The lower half of a 54 g quadcopter's body carries drives, cell and board, and stands on the ground. Datum: centre of the seam, z up, mm. The upper half copies its outline.

- Motor axes at (±40, ±40). Holder: flange Ø26.5 to z −0.8, legs Ø10.1 to −14.2, loose 10 mm cross pin at −12.6 that must stay in. Cooling air and two 0.8 mm leads pass; the leads run on along x = ±38.5, through a grip in the arm's end, to the board.
- Holder arms lie on x and y = ±38.5 and end 19 from the centre lines; only their last 3 mm are 4.2 wide and 3.5 deep. 2.5 mm straps close over these ends, 21.5 from the centre lines.
- Cell tray: flange 44×28×0.8, cage 22.6 wide, x −12.3 to 16.1, down to −13.5. Lead block on the +y edge, 5.2 wide, 2 deep, at x −14.
- Cell, 20 wide, top at −5.7, leaves toward −x.
- Aerial on x = 0, y −15 to −37.
- Motor drivers at x ±28.5 need air.
- One corner may take 0.26 J.
- Dry use, compostable, 20 a year.

It must be light and rot, so I grow it from mycelium composite at about 0.15 g/cm³ and press it hot to size. The main walls have 4 degrees of draft.

The pods run down as feet to z −15, which leaves 1.5 mm under the tray. Each foot has a bowl 19 mm across, so air passes along the can, and a 10.6 mm outlet, whose wall stops the 10 mm pin from sliding out of the legs. A slot beside it gives the leads room to bend. This leaves a sole rim of only 1.2 mm, cut through by the slot, the place to watch in drop tests.

Channels 5 mm wide and 3 mm deep take the leads and the arms, whose ends bite 0.5 mm into the floors and so take up scatter. The tray's flange has a seat with 0.4 mm of play a side. A groove under the band, its ceiling at −5, lets the cell slide out with 0.7 mm above it. Two 7 x 18 mm hatches air the drivers. The rib under the aerial stays flat.

The model, in CadQuery:

```python
"""Lower shell."""

import math
import cadquery as cq

PITCH = 80
POD_AT = PITCH / 2
DRAFT = 4
SLOPE = math.tan(math.radians(DRAFT))
BODY = 89  # over the rails, and over the band's ends
RAIL_W = 12  # rails, necks and ribs
RAIL_AT = (BODY - RAIL_W) / 2
BAND_W = 34
POD_D = 27
POD_BLEND = 12  # where a pod flares into rail and neck
POD_BULGE = 15.5  # radius of a pod's flank in its window
BULGE_BLEND = 5
WINDOW_R_RAIL, WINDOW_R_BAND = 7, 3
SHELL_H = 8
EDGE_R = 5
SEAM_GAP, SEAM_RELIEF = 0.8, 1.2  # the gap at the rim: its height and its depth
POD_GAP, POD_GAP_R = 1.6, 17  # the pods close on the holders' flanges
FOOT_H, SOLE_D, FOOT_INSET = 15, 13, 0.2  # the lower pods are the feet
ROOM_R, ROOM_CORNER = 2, 2.5
SEAT_PLAY, SEAT_R = 0.4, 0.3  # seat for the tray's flange: its play a side
BAY_L, BAY_W = 33.4, 23.4  # opening for the tray in the lower shell
BAY_TOP = 5  # ceiling of the groove under the band: the cell slides in at its front, a finger pushes it out from the rear
HATCH_X, HATCH_L, HATCH_W = 28.5, 7, 18  # openings that air the motor drivers; the rear one shows the programming pads and the lamp
CHANNEL_W, CHANNEL_H, CHANNEL_R, CHANNEL_CORNER = 5, 3, 1, 2  # channels in rails and necks
NECK_CHANNEL_END = 12.5  # from the middle, in the lower shell
BOWL_D, BOWL_H, BOWL_R = 19, 10.5, 6.5  # air space round the motor in each foot
OUTLET_D = 10.6  # at the sole: lets the cooling air out, and shuts the keeper pin in
OUTLET_SLOT_L, OUTLET_SLOT_W = 8, 2.6  # beside it, for the leads' bend
ARM_L = 21
GRIP_L = 3
TRAY_L, TRAY_W, TRAY_T, TRAY_CORNER = 44, 28, 0.8, 2  # the flange
PIGTAIL_X = -14
PIGTAIL_GRIP_W = 5.2
PIGTAIL_GRIP_H = 2
CORNERS = [(-1, -1), (1, -1), (1, 1), (-1, 1)]


def outline(inset=0):
    """The square frame with a pod at each corner."""
    reach = BODY / 2 + 1
    return (
        cq.Sketch()
        .rect(BODY - 2 * inset, BODY - 2 * inset)
        .rarray(PITCH, PITCH, 2, 2)
        .circle(POD_D / 2 - inset)
        .reset()
        .clean()
        .vertices(cq.selectors.BoxSelector((-reach, -reach, -1), (reach, reach, 1)))
        .fillet(POD_BLEND + inset)
    )


def window(inset=0):
    """One of the four windows between band, ribs, rails and necks."""
    inside = BODY / 2 - RAIL_W
    return (
        cq.Sketch()
        .push([((inside + RAIL_W / 2) / 2, (inside + BAND_W / 2) / 2)])
        .rect(inside - RAIL_W / 2 - 2 * inset, inside - BAND_W / 2 - 2 * inset)
        .reset()
        .push([(POD_AT, POD_AT)])
        .circle(POD_BULGE + inset, mode="s")
        .reset()
        .vertices("<Y")
        .fillet(WINDOW_R_BAND - inset)
        .reset()
        .vertices("<X and >Y")
        .fillet(WINDOW_R_RAIL - inset)
        .reset()
        .vertices(">(1,1,0)")
        .fillet(BULGE_BLEND - inset)
    )


def rounded(length, width, radius):
    """Plan of a rounded rectangle, to be drawn at any inset."""

    def plan(inset=0):
        return (
            cq.Sketch()
            .rect(length - 2 * inset, width - 2 * inset)
            .vertices()
            .fillet(radius - inset)
        )

    return plan


def channel(inset=0):
    """The channel through one neck and the adjoining halves of the rails."""
    outer = RAIL_AT + CHANNEL_W / 2 - inset
    inner = RAIL_AT - CHANNEL_W / 2 + inset
    end = NECK_CHANNEL_END + inset
    return (
        cq.Sketch()
        .polygon([
            (-outer, end), (-outer, outer), (outer, outer), (outer, end),
            (inner, end), (inner, inner), (-inner, inner), (-inner, end), (-outer, end),
        ])
        .vertices(">>Y[1]")
        .fillet(CHANNEL_CORNER + inset)
        .reset()
        .vertices(">Y or <Y")
        .fillet(CHANNEL_CORNER - inset)
    )


def drafted(plan, top, depth, slope=SLOPE):
    """The plan from height top downward, narrowing by slope (widening if negative)."""
    upper = plan(0).moved(cq.Location(cq.Vector(0, 0, top)))
    lower = plan(depth * slope).moved(cq.Location(cq.Vector(0, 0, top - depth)))
    return cq.Workplane("XY").placeSketch(upper, lower).loft(ruled=True)


def four(part):
    """The part and its mirror images in all quadrants."""
    return part.mirror("YZ", union=True).mirror("XZ", union=True)


def underside_openings():
    """The groove along the band, the tray's bay in its middle, and the two hatches"""
    depth = SHELL_H + 1
    spread = depth * SLOPE
    groove = (
        cq.Workplane("YZ")
        .polyline([
            (-BAY_W / 2, 0), (BAY_W / 2, 0),
            (BAY_W / 2 + spread, -depth), (-BAY_W / 2 - spread, -depth),
        ])
        .close()
        .extrude((BODY + RAIL_W) / 2, both=True)
    )
    bay_end = BAY_L / 2 + BAY_TOP * SLOPE
    below_webs = (  # the webs stay above the groove
        cq.Workplane("XZ")
        .polyline([
            (-BAY_L / 2, 0), (BAY_L / 2, 0), (bay_end, -BAY_TOP), (BODY, -BAY_TOP),
            (BODY, -depth - 1), (-BODY, -depth - 1), (-BODY, -BAY_TOP), (-bay_end, -BAY_TOP),
        ])
        .close()
        .extrude(BAND_W, both=True)
    )
    way = drafted(rounded(HATCH_L, HATCH_W, ROOM_CORNER), 0, depth, -SLOPE)
    return (
        groove.intersect(below_webs)
        .union(way.translate((HATCH_X, 0, 0)))
        .union(way.translate((-HATCH_X, 0, 0)))
    )


def foot():
    """One foot, on the z axis."""
    root_r, sole_r = POD_D / 2 - FOOT_INSET - POD_GAP * SLOPE, SOLE_D / 2
    # the flank is an arc that leaves the root at the draft angle
    run, drop = root_r - sole_r, FOOT_H - POD_GAP
    lean = math.atan2(run, drop)
    bulge = math.hypot(run, drop) / 2 * math.tan((lean - math.radians(DRAFT)) / 2)
    middle = (
        (root_r + sole_r) / 2 + bulge * math.cos(lean),
        -(POD_GAP + FOOT_H) / 2 - bulge * math.sin(lean),
    )
    return (
        cq.Workplane("XZ")
        .moveTo(root_r, -POD_GAP)
        .threePointArc(middle, (sole_r, -FOOT_H))
        .lineTo(0, -FOOT_H)
        .lineTo(0, -POD_GAP)
        .close()
        .revolve(360, (0, 0), (0, 1))
    )


def skin():
    """The outside of the lower shell, from its rim on."""
    rim = -SEAM_GAP / 2
    height = SHELL_H - SEAM_GAP / 2
    body = (
        drafted(outline, rim, height)
        .cut(four(drafted(window, rim, height, -SLOPE)))
        .faces("<Z")
        .edges()
        .fillet(EDGE_R)
    )
    for sx, sy in CORNERS:
        body = body.union(foot().translate((sx * POD_AT, sy * POD_AT, 0)))
    return body.cut(underside_openings())


def hollow(plan, depth, radius):
    """A drafted pocket with a rounded floor, from the seam down to depth."""
    return drafted(plan, 0, depth).faces("<Z").edges().fillet(radius)


def land():
    """The face on which a shell closes on the other, set back from its rim."""
    height = SEAM_GAP / 2
    hatch = rounded(HATCH_L + SEAM_RELIEF, HATCH_W + SEAM_RELIEF, ROOM_CORNER)
    hole = cq.Workplane("XY").placeSketch(hatch()).extrude(-height)
    return (
        cq.Workplane("XY")
        .placeSketch(outline(SEAM_RELIEF))
        .extrude(-height)
        .cut(four(cq.Workplane("XY").placeSketch(window(-SEAM_RELIEF)).extrude(-height)))
        .cut(hole.translate((HATCH_X, 0, 0)))
        .cut(hole.translate((-HATCH_X, 0, 0)))
    )


def motor_well():
    """Bowl and air outlet of one foot, with the slot for the leads toward +x."""
    depth, spread = FOOT_H + 2 * CHANNEL_R, FOOT_H * SLOPE
    floor, outlet = BOWL_D / 2 - BOWL_H * SLOPE, OUTLET_D / 2 + spread
    bowl = (
        cq.Workplane("XZ")
        .polyline([(0, 0), (0, -BOWL_H), (floor, -BOWL_H), (BOWL_D / 2, 0)])
        .close()
        .revolve(360, (0, 0), (0, 1))
        .faces("<Z")
        .edges()
        .fillet(BOWL_R)
    )
    air_outlet = (
        cq.Workplane("XZ")
        .polyline([(0, 0), (0, -depth), (outlet - depth * SLOPE, -depth), (outlet, 0)])
        .close()
        .revolve(360, (0, 0), (0, 1))
    )
    slot_l, slot_w = OUTLET_SLOT_L + spread, OUTLET_SLOT_W + 2 * spread
    narrowing = 2 * depth * SLOPE
    slot = (
        cq.Workplane("XY", origin=(slot_l / 2, 0, 0))
        .slot2D(slot_l, slot_w)
        .workplane(offset=-depth)
        .slot2D(slot_l - narrowing, slot_w - narrowing)
        .loft(ruled=True)
    )
    return bowl.union(air_outlet).union(slot)


shell = skin().union(land())

# all that the mould's lid presses into the shell from the seam
neck_channel = hollow(channel, CHANNEL_H, CHANNEL_R)
seat = hollow(
    rounded(TRAY_L + 2 * SEAT_PLAY, TRAY_W + 2 * SEAT_PLAY, TRAY_CORNER), TRAY_T, SEAT_R
)
notch = hollow(
    rounded(PIGTAIL_GRIP_W + 2 * SEAT_PLAY, RAIL_W, CHANNEL_R), PIGTAIL_GRIP_H, SEAT_R
).translate((PIGTAIL_X, BAND_W / 2 - ROOM_R, 0))
pod_gaps = (
    cq.Workplane("XY").rarray(PITCH, PITCH, 2, 2).circle(POD_GAP_R).extrude(-POD_GAP / 2)
)
shell = (
    shell.cut(neck_channel)
    .cut(neck_channel.mirror("XZ"))
    .cut(pod_gaps)
    .cut(seat)
    .cut(notch)
)

well = motor_well()
for sx, sy in CORNERS:
    # the slot is aimed at the grip in the neck
    aim = math.degrees(math.atan2(-sy * (ARM_L - GRIP_L), sx * (RAIL_AT - POD_AT)))
    shell = shell.cut(
        well.rotate((0, 0, 0), (0, 0, 1), aim).translate((sx * POD_AT, sy * POD_AT, 0))
    )

result = shell
```
